When a robot vacuum drives onto its station, two of these pass 24 V and up to 1.25 A to flat pads under its nose. Each hangs by one 2.9 mm screw under a boss of 6.5 mm, whose face looks down. Measured from the screw's axis and that face, the middle of the 18 mm square pad comes to rest 41 mm forward and 12 mm up. It arrives from the front, sliding toward the screw. The contact reaches it through a slot 9.5 mm wide that runs from 28 to 51 mm forward. The lead that feeds it is 1.4 mm thick, comes from behind and ends 6 mm behind the screw. It should press with 1 to 2 N, so that it wipes the pad clean without lifting the robot. Expect several dockings a day for years, in household dust. We need 60,000 a year.

One strip can be conductor and spring at once. Phosphor bronze does both, and at 60,000 a year a progressive die cuts and bends it. Nickel keeps the surface clean.

The leaf is 8 mm wide and 0.5 mm thick, with a 3.2 mm screw hole 6 mm from its end, to which the lead is soldered. It runs flat for 31 mm, rises at 40°, and turns down again over a rounded crest about 41.5 mm from the screw. The falling end meets the arriving pad as a ramp, so nothing catches.

This is roughly its shape under the pad, which holds the crest 0.4 mm lower still, while the flat part sags by about 1.5 mm at the bend. The die must bend the leaf to its free shape, with the arm 12° steeper, at 52°, and the crest 3 mm higher; bent as drawn, it would press with only 0.2 N. The pad then pushes the crest down by 3.4 mm. From the boss's edge to the crest the lever is 38 mm, with a stiffness of 3 × 110,000 × 0.083 / 38³ = 0.5 N/mm, which gives 1.7 N. The stress at the boss is 1.7 × 38 / 0.33 = 195 MPa, low for hard bronze strip. Inside bend radii are 1.8 mm.

CAD program (CadQuery, mm):

```python
"""Charging contact. A leaf with a crest that presses on the robot's pad.

Drawn pressed down; free, its first bend is 52 degrees. The origin lies on the underside of its rear end,
and x runs forward: the screw's axis is at x = 6, the boss's face at z = 0.5.
"""

from math import cos, radians, sin, tan
import cadquery as cq

CLEAR = 3.2
CONTACT_W = 8
CONTACT_HOLE = 6
CONTACT_T, CONTACT_BEND, CONTACT_PATH = 0.5, 1.8, [(31.3, 40), (17.8, -80), (9, 0)]  # straight length, then the bend that follows


def polar(r, angle):
    return r * cos(radians(angle)), r * sin(radians(angle))


r, t = CONTACT_BEND, CONTACT_T
at, heading, lead, under, over = cq.Vector(0, t / 2), 0, 0, [(0, 0)], [(0, t)]  # outlines in x and z
corners = []  # x, z and the radius that rounds the corner
for length, bend in CONTACT_PATH:
    trail = (r + t / 2) * tan(radians(abs(bend) / 2))
    at += cq.Vector(*polar(lead + length + trail, heading))
    normal = cq.Vector(*polar(t / 2 / cos(radians(bend / 2)), heading + bend / 2 + 90))
    for edge, s in ((under, -1), (over, 1)):
        p = at + normal * s
        edge.append((p.x, p.y))
        if bend:
            corners.append((p.x, p.y, r if s * bend > 0 else r + t))
    heading, lead = heading + bend, trail

leaf = cq.Workplane("XZ").polyline(under + over[::-1]).close().extrude(CONTACT_W / 2, both=True)
for x, z, radius in corners:
    leaf = leaf.edges(cq.selectors.NearestToPointSelector((x, 0, z))).fillet(radius)

leaf = leaf.cut(cq.Workplane("XY").center(CONTACT_HOLE, 0).circle(CLEAR / 2).extrude(t))

result = leaf
```
